On the chest of a toy robot sits an oval blue emblem, the first thing seen on the shelf.

Requirements:
- Seat: an oval recess 19 mm wide and 26 mm high with a flat floor, and a 3.1 mm hole in its middle, at least 3.5 mm deep.
- The recess is 1 mm deep at its lower end. It runs out a little above the middle, because the chest curves back there; the upper end of the emblem has no floor behind it, and at the top the chest lies about 5 mm behind the level of the floor.
- The emblem should stand 1 to 2 mm above the rim at the lower end, with no sharp edge for a child's hand.
- No mark from moulding on the visible face.
- 50,000 a year.

Blue ABS, injection moulded, gives the colour without paint and takes cement.

The plate is an oval of 18.7 × 25.7 mm, 0.15 mm smaller all round than its recess. At 2.4 mm thick it stands 1.4 mm above the rim at the lower end. A 1.4 mm radius round the front edge takes up just that height, so no upright edge is left above the rim there.

Behind the upper end the chest falls away, by about 5 mm at the top. A flat back would leave a square edge standing free there, where the tool parts and flash can form, and a child could get a finger under it. So a rim 1.2 mm thick runs along the upper part of the plate's back, from just above the middle, and reaches down to the chest and follows its curve. Its foot stays 0.1 to 0.2 mm clear of the chest, so that the plate still lies on the floor of its recess. The rim leans outward by 1°, which lets both halves of the tool draw off it.

Because the upper end has no floor behind it, cement on the lower part of the back is not enough to rely on. A 3 mm peg, 3 mm long, goes into the hole and adds a bonded length in the middle. The oval recess keeps the plate from turning on it.

The tool parts on the flat back, and at the upper end along the foot of the rim. The gate sits on the back of the plate, 8 mm above the middle of the peg: the rim hides it there, and the chest lies about 2 mm behind the plate, which leaves room for its stub. The end of the peg would hide it as well, but the peg has to be thinner than the plate, and would freeze before the plate is packed. The ejectors must push on the back too, or they would mark the face; a curved tunnel gate in their half of the tool allows that.

A solid peg, 3 mm thick behind a 2.4 mm plate, would draw a sink mark in the middle of the face. So the peg is a cross of two ribs 1 mm thick, still 3 mm across to fit the hole. Where the ribs cross, the plastic is 1.4 mm thick, just under 0.6 of the plate.

The model, in FreeCAD:

```python
"""Badge."""

import FreeCAD as App
import Part
from FreeCAD import Vector

PEG = 3
BADGE = (19, 26)
PEG_RIB, RIM = 1, 1.2
CHEST_R, CHEST_AXIS = 38.5, (-8, -37.35)  # the arc that the rim's foot follows, 0.1 to 0.2 clear of the chest; its axis in Y and Z


def oval(wide, high, z=0):
    ellipse = Part.Ellipse(Vector(0, high / 2, z), Vector(-wide / 2, 0, z), Vector(0, 0, z))
    return Part.Wire([ellipse.toShape()])


def oval_block(wide, high):
    """An oval block behind the plate; with 1 degree of draft it widens toward the chest."""
    return Part.makeLoft([oval(wide + grow, high + grow, z) for z, grow in ((-6, 0.2), (0, 0))], True, False)


# The rim closes the gap between the plate's upper end and the chest
wide, high = BADGE[0] - 0.3, BADGE[1] - 0.3
chest = Part.makeCylinder(CHEST_R, 24, Vector(-12, *CHEST_AXIS), Vector(1, 0, 0))
rim = oval_block(wide, high).cut([oval_block(wide - 2 * RIM, high - 2 * RIM), chest])

# What is cut from the round peg to leave a cross, which draws no sink mark
starts = (-2 - PEG_RIB / 2, PEG_RIB / 2)
quarters = [Part.makeBox(2, 2, 5, Vector(x, y, -4)) for x in starts for y in starts]
peg = Part.makeCylinder(PEG / 2, 3, Vector(0, 0, -3)).cut(quarters)

badge = Part.Face(oval(wide, high)).extrude(Vector(0, 0, 2.4))
badge = badge.makeFillet(1.4, [e for e in badge.Edges if e.CenterOfMass.z > 2.3])
badge = badge.fuse(peg).fuse(rim)

result = badge
Part.show(result)
```
